Please design the cross beam of the front axle for a three-wheeled glass lifter. It carries a free-running wheel at each end and slides 50 mm each way through a guide in the chassis.

Datum is the beam's middle. Wheel centres are at ±385 mm, and the tyres' inner faces at ±338. An end closure with the wheel's stub goes on each end. The guide is 68 mm square inside and 376 long. It bears on all four sides through 3 mm pads on shims, centred 146 mm either side of the guide's middle. Two lugs for the shift cylinder stand on the front and rear faces between 242 and 302 mm, with 60 mm between them.

Near tipping, one wheel takes the whole front load, 13 kN. The machine works in rain and mud. We need 150 a year.

The beam must be a straight, square slider that also bends. With the axle fully across, the loaded wheel stands 385 + 50 - 146 = 289 mm outside the nearest pad, so the moment is 13 x 0.289 = 3.8 kN m.

Square hollow section, 60 x 60 x 6 in S355, gives four flat running faces as delivered. It fits between the lugs and leaves 4 mm a side in the guide for a pad and its shims. Its section modulus is 18.7 cm³, so the stress is about 200 MPa against a yield of 355. A solid bar would weigh three times as much and be less than twice as strong.

It is sawn to 636 mm. That leaves 20 mm to each tyre for the end closure. Once the ends are shut, air and water would be trapped, so one 4 mm hole in the middle of the underside vents the beam during welding and drains it afterwards. Nothing else is machined.

The model, in build123d:

```python
"""Axle beam."""

from build123d import *

AXLE_SQ, AXLE_WALL, AXLE_HALF = 60, 6, 318
AXLE_VENT = 4


def aim(point, direction):
    return Location(Plane(Vector(point), z_dir=Vector(direction)))


def box_section(w, h, wall, corner=None):
    """Hollow section; cold-formed to EN 10219 unless its corner is given."""
    corner = corner or 2 * wall
    with BuildSketch() as face:
        RectangleRounded(w, h, corner)
        RectangleRounded(w - 2 * wall, h - 2 * wall, corner - wall, mode=Mode.SUBTRACT)
    return face.sketch


def rod(d, start, end, mode=Mode.ADD):
    start, end = Vector(start), Vector(end)
    with Locations(aim(start, end - start)):
        Cylinder(d / 2, (end - start).length, align=(Align.CENTER, Align.CENTER, Align.MIN), mode=mode)


def bore(d, start, end):
    rod(d, start, end, Mode.SUBTRACT)


with BuildPart() as piece:
    extrude(Plane.YZ * box_section(AXLE_SQ, AXLE_SQ, AXLE_WALL), AXLE_HALF, both=True)
    bore(AXLE_VENT, (0, 0, 0), (0, 0, -AXLE_SQ))  # vent and drain

result = piece.part
```
